Between two stacked air pistons, a fixed wall has to hold pressure above it and none below. Zero is the cylinder shoulder that it rests on.

- The shoulder runs from 32.7 to 33.8 mm in diameter, and the cylinder is 33.8 mm above it.
- A cap's skirt comes down to 1.65 mm. Its bore is 30 mm and has to be sealed.
- A 7.9 mm rod passes through and rises 0.55 mm. It brings its own O-ring, which needs plain 8 mm bore from 0.9 to 3.4 mm.
- A 1.5 mm cross hole in the rod, centred at 5.5 mm when down, feeds air to the space above.
- The upper piston comes down to 7.1 mm, and the lower one rises to −1.45 mm.
- 6.2 bar, up to 200 °C.
- It is fitted by hand over the rod's O-ring. 5,000 a year.

Air at 6.2 bar presses this wall down with about 0.62 × 657 = 407 N, straight onto the shoulder. It needs no fastening, only a flange 33.7 mm across and 1.5 mm thick. That leaves 0.15 mm under the cap's skirt, so the cap never clamps it.

Above the flange a 29.9 mm plug enters the skirt. Its groove, 2 mm wide with its floor 1.25 mm from the skirt's bore, holds an O-ring of 1.5 mm cord at 17% squeeze.

The 8 mm bore has three zones. A 0.6 mm cone at the bottom leads the rod's O-ring in uncut. Then come 3.1 mm of plain bore, enough for the ring over its whole travel. The top 2.8 mm opens in a wide cone, so the rod's cross hole always blows into free space.

At 6.5 mm high it stays 0.6 mm below the upper piston. I turn it from 6061-T6 and hard anodise it for the sliding rod.

The part in CadQuery (millimetres):

```python
"""Divider."""

from math import radians, tan
import cadquery as cq

BREAK = 0.3
SLOPE = tan(radians(30))  # both cones of the stem bore, from its axis
GLAND_DEEP = 1.25
GROOVE_W = 2
LAND = 1.1
SEAL_H = GROOVE_W + 2 * LAND
COATED_PLAY = 0.1  # hard anodising takes half of it
UPPER_BORE = 30
SKIRT_BORE = 33.8
STEM_BORE = 8
LEAD, WELL = 0.6, 2.8  # depths of a seal's lead-in and of the cone round a cross hole
DIVIDER_H = 6.5
DIVIDER_FLANGE = 1.5
DIVIDER_SEAL = DIVIDER_H - SEAL_H / 2
SKIRT_D = SKIRT_BORE - COATED_PLAY

plug = UPPER_BORE - COATED_PLAY
skirt_r, plug_r, stem_r = SKIRT_D / 2, plug / 2, STEM_BORE / 2
groove_r = UPPER_BORE / 2 - GLAND_DEEP

divider = (
    cq.Workplane("XZ")
    .polyline([
        # flange
        (stem_r + LEAD * SLOPE, 0),
        (skirt_r - BREAK / 2, 0),
        (skirt_r, BREAK / 2),
        (skirt_r, DIVIDER_FLANGE),
        (plug_r, DIVIDER_FLANGE),
        # seal groove
        (plug_r, DIVIDER_SEAL - GROOVE_W / 2),
        (groove_r, DIVIDER_SEAL - GROOVE_W / 2),
        (groove_r, DIVIDER_SEAL + GROOVE_W / 2),
        (plug_r, DIVIDER_SEAL + GROOVE_W / 2),
        # top
        (plug_r, DIVIDER_H - BREAK),
        (plug_r - BREAK, DIVIDER_H),
        # stem bore with its two mouths
        (stem_r + WELL * SLOPE, DIVIDER_H),
        (stem_r, DIVIDER_H - WELL),
        (stem_r, LEAD),
    ])
    .close()
    .revolve(360, (0, 0, 0), (0, 1, 0))
)

result = divider
```
